High in the side walls of a walk-through air shower are windows to the wiring compartments. Seven of the eight in a tunnel need a plain removable cover, 700 a year in all. There is no air pressure behind it, but people brush past, and it is wiped with 70% isopropanol.

Measured from the window's centre: the window is 630 wide and 205 mm high, in a 1.2 mm sheet wall. Four M4 threads in the wall lie at 330 mm to either side and 58.75 mm up and down.

A self-adhesive sponge tape, 20 wide and 5 mm thick, runs round the window from 3 to 23 mm outside its edge. It should end up squeezed by 25 to 35%, however hard the fitter turns the screws.

Free wall: 355 mm to either side, where a door frame may begin; 142 mm down to the next panel; 138 mm up to the ceiling's sealant. The cover may stand 5 mm into the passage. Nobody may cut a hand on its edges.

A cover that people touch and wipe daily shouldn't have a raw sheet edge or paint that chips. This one is stainless 304, 1.2 mm thick, laser cut and hemmed all round. The hems stop 2.4 mm short of each corner, where their raw, open ends could cut a hand. So all four corners are welded shut and dressed to a ball of the hems' own radius, 2.4 mm.

The hem does three things. It turns the cut edge in, it stiffens a flat sheet of 700 x 275 mm, and it sets the gasket. It is 4.8 mm deep and lands on the wall, which leaves 4.8 - 1.2 = 3.6 mm for the 5 mm tape: 28% squeeze, but only where the sheet stays flat.

The hem's return is 10 mm wide. It lies from 25 to 35 mm outside the window, just beyond the tape. With 4.8 mm the cover also stays within the 5 mm allowed in the passage.

Fourteen holes of 4.5 mm take the M4 screws. The wall's four threads alone would be too few: no air pushes on the cover, but the tape does. Soft sponge squeezed by a quarter gives about 20 kPa, or 0.4 N on each mm of a long side. Over the 660 mm between those four screws, that would bow the cover (I = 320 mm^4) by 5 x 0.8 x 660^4 / (384 x 193000 x 320) = 32 mm. The tape is squeezed by only 1.4 mm, so it would lie slack in the middle of both long sides. At the screws, which pull 10 mm inside the hem, a sheet with nothing behind it would dip instead, and about 0.1 N m would take the squeeze past 35%.

So five more screws run along each long side, 117.5 mm up and down, at 0, 165 and 330 mm to either side. Each of the fourteen has a stainless spacer round it, 8 mm across and 3.6 mm long, which stops the sheet where the hem lands. The spacers are glued to the cover's back, as welding would mark its front; the glue only has to keep them there while the cover is off. The wall's designer is asked for ten more M4 threads to match, and the tape's for fourteen holes of 8 mm. Over 165 mm the cover bows by at most 5 x 0.8 x 165^4 / (384 x 193000 x 320) = 0.13 mm.

The tape pushes the wall back just as hard. Between the screws the window's plain edge would bow by some 0.4 mm, which leaves a squeeze of only about 20%. So the wall's designer is also asked to fold the wall back 15 mm into the compartment along all four edges of the window; an outside radius of 2.4 mm ends short of the tape. Such an edge (I = 830 mm^4) bows by 5 x 0.4 x 165^4 / (384 x 193000 x 830) = 0.02 mm, and the squeeze stays at (1.4 - 0.13 - 0.02) / 5 = 25% or more.

The part in CadQuery (millimetres):

```python
"""Service panel."""

import math
import cadquery as cq

SHEET = 1.2
CLEAR = {4: 4.5}  # ISO 273, medium
MITRE_GAP = 0.4  # between the hems' lips, where they meet at the corners
OPENING_W = 630
SERVICE_Z = (1715, 1920)
PANEL_LAP = 35
SCREW_LAP = 15
HEM = 10
PANEL_D = 4 * SHEET
SCREW_ROWS = 2  # down each short side
LONG_SCREWS = 5  # along each long side
SPACER_D = 8
BEND = PANEL_D / 2  # outside radius of the hems


def channel(plane, width, length):
    """A folded channel: its web lies on z = 0 and its hems turn back over it."""
    fold, lip = width / 2 - BEND, width / 2 - HEM
    return (
        cq.Workplane(plane)
        .moveTo(lip, PANEL_D)
        .lineTo(fold, PANEL_D)
        .threePointArc((width / 2, BEND), (fold, 0))
        .lineTo(-fold, 0)
        .threePointArc((-width / 2, BEND), (-fold, PANEL_D))
        .lineTo(-lip, PANEL_D)
        .lineTo(-lip, PANEL_D - SHEET)
        .lineTo(-fold, PANEL_D - SHEET)
        .threePointArc((SHEET - width / 2, BEND), (-fold, SHEET))
        .lineTo(fold, SHEET)
        .threePointArc((width / 2 - SHEET, BEND), (fold, PANEL_D - SHEET))
        .lineTo(lip, PANEL_D - SHEET)
        .close()
        .extrude(length / 2, both=True)
    )


def opening(zs, lap=0):
    """Width and height of an opening in the inner wall, with a lap all round."""
    return OPENING_W + 2 * lap, zs[1] - zs[0] + 2 * lap


width, length = opening(SERVICE_Z, PANEL_LAP)
inner_width, inner_length = width - 2 * BEND, length - 2 * BEND

# A sheet folded up on all four sides
panel = channel("XZ", width, inner_length).union(channel("YZ", length, inner_width))

# The corners are welded shut, and dressed to a ball of the hems' own radius
for turn, x, y in ((0, 1, 1), (90, -1, 1), (180, -1, -1), (270, 1, -1)):
    corner = cq.Workplane("XY").sphere(BEND, angle3=90).rotate((0, 0, 0), (0, 0, 1), turn)
    panel = panel.union(corner.translate((x * inner_width / 2, y * inner_length / 2, BEND)))

# Lips are mitred where they meet
lip_layer = cq.Workplane("XY", origin=(0, 0, PANEL_D - SHEET)).rect(inner_width, inner_length).extrude(SHEET)
for x in (-width / 2, width / 2):
    for y in (-length / 2, length / 2):
        mitre = (
            cq.Workplane("XY")
            .rect(4 * HEM, MITRE_GAP)
            .extrude(SHEET)
            .rotate((0, 0, 0), (0, 0, 1), math.copysign(45, x * y))
            .translate((x, y, PANEL_D - SHEET))
            .intersect(lip_layer)
        )
        panel = panel.cut(mitre)

# Screws down both short sides, and along both long ones
screw_width, screw_height = opening(SERVICE_Z, SCREW_LAP)
short_pitch, long_pitch = screw_height / SCREW_ROWS, screw_width / (LONG_SCREWS - 1)
screw_spots = [(x, (k - (SCREW_ROWS - 1) / 2) * short_pitch) for x in (-screw_width / 2, screw_width / 2) for k in range(SCREW_ROWS)]
screw_spots += [((k - (LONG_SCREWS - 1) / 2) * long_pitch, y) for y in (-screw_height / 2, screw_height / 2) for k in range(LONG_SCREWS)]

# The spacers are glued on, but drawn as one with the sheet; they end level with the hems
spacers = (
    cq.Workplane("XY", origin=(0, 0, SHEET))
    .pushPoints(screw_spots)
    .circle(SPACER_D / 2)
    .extrude(PANEL_D - SHEET)
)
screws = (
    cq.Workplane("XY")
    .pushPoints(screw_spots)
    .circle(CLEAR[4] / 2)
    .extrude(PANEL_D)
)

result = panel.union(spacers).cut(screws)
```
